- Carries the rating text of a metering transformer, readable for the life of an indoor switchboard.
- Sits in a recess in the flat front of a black plastic case: 41 x 12.2 mm, 0.3 mm deep, corners of 0.5 mm radius.
- Applied after the electrical test, one per unit, 100,000 a year.
- Fitters' hands and sleeves brush across the face, so no edge may stand proud.
- No other load.

White polyester film gives dark print good contrast against the black case, and it resists wear better than paper. It is self-adhesive, so it goes on straight after the test with nothing to cure.

The label is 40 x 11.4 mm. That leaves 0.5 mm at each end and 0.4 mm above and below, enough to place it without riding up the recess wall. At 0.2 mm thick it lies 0.1 mm below the surface, where a sleeve cannot catch its edge.

The corners have a 1 mm radius. They clear the recess's tighter corners and are slower to peel than square ones. A flat outline with round corners suits a steel-rule die.

The model, in build123d:

```python
"""Label."""

from build123d import *

LABEL_W = 40
LABEL_H = 11.4
LABEL_T = 0.2
LABEL_R = 1

with BuildPart() as label:
    with BuildSketch():
        RectangleRounded(LABEL_W, LABEL_H, LABEL_R)
    extrude(amount=LABEL_T)

result = label.part
```
